Each arm of a spraying drone is a 34.9 mm tube, held at its root by two of these parts 54 mm apart, between two plates with a 44 mm gap. The tube's axis runs midway between the plates. Across that axis, M3 screws come through both plates 17.5 mm to one side and 22 mm to the other; the upper one at 22 mm may be 20 mm long, the others are 8 mm. The part must let the tube slide in, then grip it, and hold a 2.5 × 6 mm spring pin that enters the tube level from the 17.5 mm side. The worst upright load from the tube is 1.3 kN, at full thrust. 2,400 a year.

The clamp has to be a loose guide first and a grip later, so I make it a slit ring. It is laser-cut from 7.94 mm 6061-T6 plate, 47.5 mm wide and as high as the gap, then bored, tapped and black anodised.

The 35 mm bore clears the tube by under 0.1 mm and has a 0.5 mm lead-in. A 1.2 mm slit runs out of it 10 mm above the axis, on the 22 mm side. The long screw passes freely through the part above the slit and threads in below it, so fitting the upper plate also tightens the clamp.

The other three screws have 8 mm threads. If two screws take the whole load, the one at 17.5 mm is nearer the axis and sees about 720 N, the other 580 N; a stainless M3 holds some 2.2 kN. The pin's hole goes through the unslit side, which does not move when the ring closes. There the wall is 4 mm, so the 6 mm pin passes right through the tube's 1.6 mm wall.

The model, in CadQuery:

```python
"""Root clamp. A slit ring, screwed to both plates. The upper screw at the slit draws it onto the arm."""

import cadquery as cq

M3_CLEAR = 3.4
LEAD_IN = 0.5
PLATE_GAP = 44
CLAMP_T, CLAMP_SCREWS, CLAMP_EDGE, CLAMP_SLIT = 7.94, (-17.5, 22), 4, 10  # the second screw crosses the slit
CLAMP_TAP, PINCH_TAP = (8, 9.5), (20, 21.5)  # thread and drill
SOCKET_D = 35
ARM_PIN_D = 2.5
SLIT_W = 1.2


def rod(start, way, d, length):
    """A cylinder from a point along a direction: a boss to add or a hole to subtract."""
    return cq.Workplane(obj=cq.Solid.makeCylinder(d / 2, length, cq.Vector(start), cq.Vector(way)))


def funnel(mouth, way, d, size=LEAD_IN):
    """The lead-in chamfer at the mouth of a bore."""
    return cq.Workplane(obj=cq.Solid.makeCone(d / 2 + size, d / 2, size, cq.Vector(mouth), cq.Vector(way)))


def tapped(start, way, d, thread, drilled):
    """A blind tapped hole: the thread at its major diameter, then the tap drill's run and its point."""
    core = d - {2.5: 0.45, 3: 0.5, 4: 0.7, 5: 0.8}[d]
    end = cq.Vector(start) + cq.Vector(way) * drilled
    point = cq.Workplane(obj=cq.Solid.makeCone(core / 2, 0, 0.3 * core, end, cq.Vector(way)))
    return rod(start, way, d, thread).union(rod(start, way, core, drilled)).union(point)


def root_clamp_blank(bore):
    """The clamp as it is cut from plate, lying flat round its bore; +Y is up."""
    closed, slit = CLAMP_SCREWS
    return (
        cq.Workplane("XY")
        .box(slit - closed + 2 * CLAMP_EDGE, PLATE_GAP, CLAMP_T)
        .edges("|Z")
        .fillet(0.8)
        .translate(((closed + slit) / 2, 0, 0))
        .cut(cq.Workplane("XY").circle(bore / 2).extrude(CLAMP_T, both=True))
        .cut(
            cq.Workplane("XY")
            .box(PLATE_GAP, SLIT_W, 2 * CLAMP_T, centered=(False, True, True))
            .translate((0, CLAMP_SLIT, 0))
        )
    )


(closed, slit), top = CLAMP_SCREWS, PLATE_GAP / 2
clamp = root_clamp_blank(SOCKET_D).cut(funnel((0, 0, CLAMP_T / 2), (0, 0, -1), SOCKET_D))
for x, s in ((closed, 1), (closed, -1), (slit, -1)):
    clamp = clamp.cut(tapped((x, s * top, 0), (0, -s, 0), 3, *CLAMP_TAP))
clamp = (
    clamp.cut(tapped((slit, top, 0), (0, -1, 0), 3, *PINCH_TAP))
    .cut(rod((slit, top, 0), (0, -1, 0), M3_CLEAR, top - CLAMP_SLIT))
    .cut(rod((0, 0, 0), (-1, 0, 0), ARM_PIN_D, PLATE_GAP))
)

result = clamp
```
